This tray carries the tail electrics of a drone from the rear face of a cross beam: about 2 kg with the canopies, in landings of 3 g.

Datum: where the tray's level underside meets the plane of that face, x aft. The face leans 6.5° forward and starts 11.6 mm up. It has M4 screws 27.6 and 55.6 mm up, at y ±44.

- Circuit board below, on press-in standoffs for 4.2 mm holes: x 11.5 and 57.5, y ±45.
- Power box above, M4: (33.5, ±22).
- Upper canopy, M4 from above: (40.5, ±112), (72.5, ±30).
- Lower canopy, M4 from below: (18.5, ±109), (46.5, ±72).
- Two soft 11 mm battery leads pass at (11.5, ±86) in grommets for 20 mm holes. They must come out without cutting off their terminals.

The canopy leaves 84 mm aft and 130 to each side; from 43 mm aft it narrows, to 64 to each side at 84. Damp and fertiliser dust; 3,000 a year.

Everything here sits on one level or on the beam's face, so a single sheet with one bend does it. At 3,000 a year, laser cutting needs no tool and puts every hole in the flat blank. I use 2 mm 5052-H32, which bends well at a 2 mm radius and stands the damp once anodised.

The flange turns up by 83.5°, to lie flat on the leaning face. It is 142 mm wide. Taking 2 kg at 3 g as 59 N, 40 mm from the bend, the moment is 2.4 N m. The bend's section modulus is 142 × 2² / 6 = 95 mm³, so the stress is 25 MPa.

The front edge beside the flange runs on from the start of the bend, so without relief the metal would tear or bulge there. A notch 2 mm wide beside each end is therefore cut back to x 5.6, which is 2 mm behind the start of the bend. With the flange at 142 mm, 4.5 mm of metal is left between each notch and the lead hole next to it.

On the level part, the M4 points get 5.4 mm holes for press-in nuts, since 2 mm of aluminium is too thin for a good thread. Both lead holes lie 8 mm from the front edge and have a 10 mm radius, so they break through it over 12 mm. Once its grommet is pulled, a lead slips out sideways.

The model, in FreeCAD:

```python
"""Rear tray."""

import math
import FreeCAD as App
import Part
from FreeCAD import Vector

CLEAR = {4: 4.5}
Y = Vector(0, 1, 0)
CLINCH_HOLE = 5.4
FRAME_X, FRAME_Z, RAIL_SLOPE, HINGE_LEAN = 67, 485, 12, 6.5
HINGE_S = 260
BOX_W = 30
BEAM_X = -59
TAIL_WELLS, BELLY_WELLS = [(440, 112), (472, 30)], [(418, 109), (446, 72)]
TRAY_T, TRAY_BEND_R, REAR_TRAY_Z, TRAY_FLANGE_W, TRAY_SCREW_Y, TRAY_PORT_D = 2, 2, 398, 142, 44, 20
REAR_TRAY = [(481, 50, 8), (446, 124, 8), (403, 124, 6), (403, 73), (405.2, 73, 0.8), (405.2, 71, 0.8)]  # it ends in a notch that relieves the bend
LEAD_PORT = (411, 86)  # each breaks the rear tray's edge, so that a lead comes out sideways once its grommet is pulled
TRAY_SCREWS_Z = (-14, 14)
BOARDS = {"rear": (56, 100)}
REAR_BOARD_X = 434
BOARD_HOLES = {name: [(x * (length / 2 - 5), y * (width / 2 - 5)) for x in (-1, 1) for y in (-1, 1)] for name, (length, width) in BOARDS.items()}
BUS_X = (421, 445)
CARRIER_SCREWS = [(sum(BUS_X) / 2, y) for y in (-22, 22)]


def polar(radius, degrees):
    return radius * math.cos(math.radians(degrees)), radius * math.sin(math.radians(degrees))


def tan(degrees):
    return math.tan(math.radians(degrees))


def both_sides(half):
    """Half an outline, from one end to the other, with its mirror image."""
    return [*half, *[(x, -y, *r) for x, y, *r in half[::-1]]]


def pairs(spots):
    return [(x, hand * y) for x, y in spots for hand in (-1, 1)]


def outline(points):
    """A face through corners (x, y), or (x, y, radius) for a rounded one."""
    corners = [Vector(p[0], p[1], 0) for p in points]
    edges, ends = [], []
    for i, p in enumerate(points):
        corner = corners[i]
        if len(p) == 2:
            ends.append((corner, corner))
            continue
        radius = p[2]
        back = (corners[i - 1] - corner).normalize()
        ahead = (corners[(i + 1) % len(corners)] - corner).normalize()
        half = back.getAngle(ahead) / 2
        start = corner + back * (radius / math.tan(half))
        end = corner + ahead * (radius / math.tan(half))
        middle = corner + (back + ahead).normalize() * (radius / math.sin(half) - radius)
        edges.append(Part.Arc(start, middle, end).toShape())
        ends.append((start, end))
    for this, following in zip(ends, ends[1:] + ends[:1]):
        edges.append(Part.LineSegment(this[1], following[0]).toShape())
    return Part.Face(Part.Wire(Part.sortEdges(edges)[0]))


def drilled(sheet, holes):
    """The flat sheet with holes (x, y, diameter)."""
    return sheet.cut([Part.makeCylinder(d / 2, TRAY_T + 2, Vector(x, y, -1)) for x, y, d in holes])


RAIL = App.Placement(Vector(FRAME_X, 0, FRAME_Z), App.Rotation(Y, RAIL_SLOPE))
HINGE = App.Placement(RAIL.multVec(Vector(HINGE_S, 0, 0)), App.Rotation(Y, -HINGE_LEAN))
BEAM_FACE = HINGE.multVec(Vector(-BEAM_X + BOX_W / 2, 0, 0))

TRAY_BEND = 90 - HINGE_LEAN
TRAY_SETBACK = (TRAY_BEND_R + TRAY_T) * tan(TRAY_BEND / 2)

# At the outer corner of the bend: x away from the cross beam, z toward the flange.
TRAY_ORIGIN = Vector(BEAM_FACE.x - (REAR_TRAY_Z - BEAM_FACE.z) * tan(HINGE_LEAN), 0, REAR_TRAY_Z)


def tray_plan():
    local = lambda x, y, *more: (x - TRAY_ORIGIN.x, y, *more)
    board = [local(REAR_BOARD_X + x, y, 4.2) for x, y in BOARD_HOLES["rear"]]
    wells = [local(*at, CLINCH_HOLE) for at in pairs(TAIL_WELLS + BELLY_WELLS)]
    more = [local(*at, CLINCH_HOLE) for at in CARRIER_SCREWS]
    more += [local(*at, TRAY_PORT_D) for at in pairs([LEAD_PORT])]
    plan = outline(both_sides([*[local(*corner) for corner in REAR_TRAY], (TRAY_SETBACK, TRAY_FLANGE_W / 2)]))
    return drilled(plan.extrude(Vector(0, 0, TRAY_T)), board + wells + more)


def tray_flange():
    """The flange, flat: x from the end of the bend."""
    middle = (BEAM_FACE - TRAY_ORIGIN).Length - TRAY_SETBACK
    flange = outline(both_sides([(0, TRAY_FLANGE_W / 2), (middle + 24, TRAY_FLANGE_W / 2, 5)]))
    screws = [(middle + z, y, CLEAR[4]) for z in TRAY_SCREWS_Z for y in (-TRAY_SCREW_Y, TRAY_SCREW_Y)]
    return drilled(flange.extrude(Vector(0, 0, TRAY_T)), screws)


def bend(start, width, angle, thick=TRAY_T, radius=TRAY_BEND_R):
    """The bend of a sheet that comes along -x, with its underside on z = 0, and turns up at start."""
    section = Part.Face(Part.makePolygon([
        Vector(start, -width / 2, 0),
        Vector(start, -width / 2, thick),
        Vector(start, width / 2, thick),
        Vector(start, width / 2, 0),
        Vector(start, -width / 2, 0),
    ]))
    return section.revolve(Vector(start, 0, radius + thick), Y, angle)


def make_rear_tray():
    x, z = polar(1, 90 + HINGE_LEAN)
    up = Vector(x, 0, z)
    upright = App.Placement(up * TRAY_SETBACK, App.Rotation(up, Vector(0, -1, 0), Y.cross(up), "XZY"))
    flange = tray_flange().transformed(upright.toMatrix())
    corner = bend(TRAY_SETBACK, TRAY_FLANGE_W, TRAY_BEND)
    return tray_plan().fuse([corner, flange]).removeSplitter()


result = make_rear_tray()
Part.show(result)
```
